This plate holds the inboard end of a crawler track's front axle and slides to tension the belt. Datum: the axle, y aft, z up. The 12 mm axle is held by an M6 screw in its end. The plate lies against a fixed side plate, whose 4.5 mm slots have their end centres at y = 49 and 70, z = ±27; M4 screws sit in them at y = 56 and 68. The lower two also hold a 24 x 20 x 8 mm threaded jack block, centred at y = 62, z = -24.5. The plate travels 2 mm back and 7 forward. A cable cap, 26 mm across, must be able to pass at y = 64, z = 0, wherever the plate stands. A bulkhead stands at y = 94. The cleats run at 59 mm radius and touch the ground. Belt pull is 160 N. Sand and salt water get everywhere. Ten a year.

The outline is flat and full of holes, so it is laser cut from 5052, which stands the sea bare.

The nose is round, 50 mm in radius, which keeps it 9 mm off the ground. The tail ends at y = 74, well short of the bulkhead. A notch 29 mm wide, open to the rear, reaches forward to y = 47.5; with the plate fully back it still clears the cable cap by 1.5 mm.

Five 21 mm holes round the axle let sand out. The webs between them are 8.4 mm wide, and even one alone would carry the 160 N. The worst placed is the one straight below the axle, which the pull bends over a lever of 20 mm: 160 x 20 / (4 x 8.4² / 6) = 68 MPa, where 5052-H32 yields at about 190.

The 4 mm thickness gives the upper two M4 screws nearly six turns of thread in the plate itself. The lower two pass through 4.5 mm holes into the jack block.

The part in build123d (millimetres):

```python
"""Inner nose plate, drawn flat with the axle at the origin: x here is the brief's y (aft), and y is its z (up)."""

from build123d import *

CLEAR = {3: 3.4, 4: 4.5, 5: 5.5, 6: 6.6, 8: 9}
CLEATS, CLEAT_PITCH, LUGS = 20, 42, 7
WHEELBASE = (CLEATS - LUGS) * CLEAT_PITCH / 2
PLATE_R = 50
NOSE_T = 4
NOSE_BACK = 74
WINDOW_D = 21
STAR_D = 50
TENSION_BACK = 2
NOSE_SCREW_Y, NOSE_ROWS = (56, 68), (-27, 27, 0)
NOSE_SCREWS = [(y, z) for z in NOSE_ROWS for y in NOSE_SCREW_Y]
INNER_NOSE_SCREWS = NOSE_SCREWS[:4]  # the motor's lead passes between them
LEAD_HOLE = 28  # the lead's potted caps pass
JACK_BLOCK_SCREWS = NOSE_SCREWS[:2]
CASE_NECK = 52
TH_FLANGE = 22
BULKHEAD_T = 8
MOTOR_Y = WHEELBASE - CASE_NECK - BULKHEAD_T - TH_FLANGE
TC_PORT = -127
inner = True

with BuildPart() as plate:
    with BuildSketch() as flat:
        Circle(PLATE_R)
        Rectangle(NOSE_BACK, 2 * PLATE_R, align=(Align.MIN, Align.CENTER))
        fillet(flat.vertices().group_by(Axis.X)[-1], 3)
        with PolarLocations(STAR_D / 2, 5, 90):
            Circle(WINDOW_D / 2, mode=Mode.SUBTRACT)
        if inner:
            with Locations((NOSE_BACK, 0)):
                SlotCenterToCenter(2 * (NOSE_BACK - MOTOR_Y - TC_PORT + TENSION_BACK), LEAD_HOLE + 1, mode=Mode.SUBTRACT)
    extrude(amount=NOSE_T)
    Hole(CLEAR[6] / 2)
    with Locations(*JACK_BLOCK_SCREWS):
        Hole(CLEAR[4] / 2)
    with Locations(*(INNER_NOSE_SCREWS if inner else NOSE_SCREWS)[2:]):
        Hole(4 / 2)

result = plate.part
```
